Users slide the instrument's tower up or down and lock it with one screw. Please design the moving jaw that does the locking.

Measure y forward from the front face of the fixed clamp block, x out from the face of the slider behind both parts, and z up from the block's middle. The tower's wall is at x 10.7. It has a dovetail rib 3 mm high, whose front flank runs from y 0.8 at the wall to y 2.5 at the crest. The fixed block offers an M4 thread at x 4, z 0, and two 3 mm pins at x 4, z ±8 that stand 13 mm forward. The slider's face must not be rubbed. The arm's opening is 23 mm high, and 26 mm is free ahead of the block, screw head included.

The tower must not slip under 65 N along its length, and a knock at its top gives 14 N m. Expect frequent use and splashes. 400 are needed a year.

The screw sits at x 4 and the rib at about x 9, so a plain block would tip on its screw. I use that: the jaw is a lever. A heel 1.2 mm thick, next to the slider, stands on the fixed block, while the rest keeps a gap of 0.6 mm. Tightening swings the toe onto the rib.

From the heel's edge the screw is 2.3 mm away and the flank 7.5, so the rib gets about 30% of the screw's pull. At 1 kN that is 300 N, and two flanks at a friction of 0.15 hold at least 90 N against the 65 asked. The 14 N m knock also pries at the rib; that needs a test.

The pins run in 3.4 mm holes, loose enough for the jaw to swing; they only keep it from turning. It is milled from 6061-T6, 15.5 by 22 by 10.2 mm, clears the slider by 0.5 mm and is left bare.

A gap of 0.2 mm would be too small. The pins' holes let the jaw shift by the same 0.2 mm, and tilt besides, so when loosened it could rub the slider's face. With the screw two turns out, shift and tilt together reach about 0.35 mm at the jaw's front corners, and 0.5 mm keeps them off.

The part in CadQuery (millimetres):

```python
"""Clamp jaw. A lever: it stands on its heel, and the screw draws its toe onto the dovetail. The pins only guide it.

The brief's x 0 lies at x 17.3 here and its y 0 at y 77.5, and y runs backward; z is the same.
"""

from math import radians, tan
import cadquery as cq

SIDES = (-1, 1)
CLEAR = {2.5: 2.9, 3: 3.4, 4: 4.5, 5: 5.5, 6: 6.6}
SLIDER_X = (4, 17.3)
CLAMP_HALF, CLAMP_Y, JAW_FRONT, JAW_GAP, JAW_SCREW_X, JAW_PIN_Z = 11, (77.5, 108), 62, 0.6, 21.3, 8
JAW_HEEL = 1.2
TOWER_X = 28
TOWER_Y = 56
DOVETAIL_Y, DOVETAIL_W, DOVETAIL_H, DOVETAIL_ANGLE, CREST_GAP = 26, 14, 3, 60, 0.2
DOVETAIL_RUN = DOVETAIL_H / tan(radians(DOVETAIL_ANGLE))
GROOVE_FLOOR, GROOVE_Y = TOWER_X - DOVETAIL_H - CREST_GAP, [TOWER_Y + DOVETAIL_Y + s * (DOVETAIL_W / 2 + DOVETAIL_RUN * CREST_GAP / DOVETAIL_H) for s in SIDES]


def span(middle, size):
    return middle - size / 2, middle + size / 2


def dovetail_groove():
    """Takes the tower's rib by its flanks, clear of its crest."""
    mouth = span(TOWER_Y + DOVETAIL_Y, DOVETAIL_W - 2 * DOVETAIL_RUN)
    return (
        cq.Workplane("XY")
        .polyline([(TOWER_X, mouth[0]), (TOWER_X, mouth[1]), (GROOVE_FLOOR, GROOVE_Y[1]), (GROOVE_FLOOR, GROOVE_Y[0])])
        .close()
        .extrude(CLAMP_HALF, both=True)
    )


back, depth = SLIDER_X[1] + 0.5, CLAMP_Y[0] - JAW_GAP - JAW_FRONT  # off the slider, even when the loose jaw shifts and tilts on its pins
heel = back + JAW_HEEL
jaw = (
    cq.Workplane("XY")
    .polyline([
        (back, JAW_FRONT),
        (TOWER_X, JAW_FRONT),
        (TOWER_X, JAW_FRONT + depth),
        (heel, JAW_FRONT + depth),
        (heel, CLAMP_Y[0]),
        (back, CLAMP_Y[0]),
    ])
    .close()
    .extrude(CLAMP_HALF, both=True)
    .cut(dovetail_groove())
)
jaw = (
    jaw.copyWorkplane(cq.Workplane("XZ", origin=(JAW_SCREW_X, JAW_FRONT, 0)))
    .hole(CLEAR[4], depth)
    .copyWorkplane(cq.Workplane("XZ", origin=(JAW_SCREW_X, JAW_FRONT, 0)))
    .pushPoints([(0, s * JAW_PIN_Z) for s in SIDES])
    .hole(CLEAR[3], depth)
)

result = jaw
```
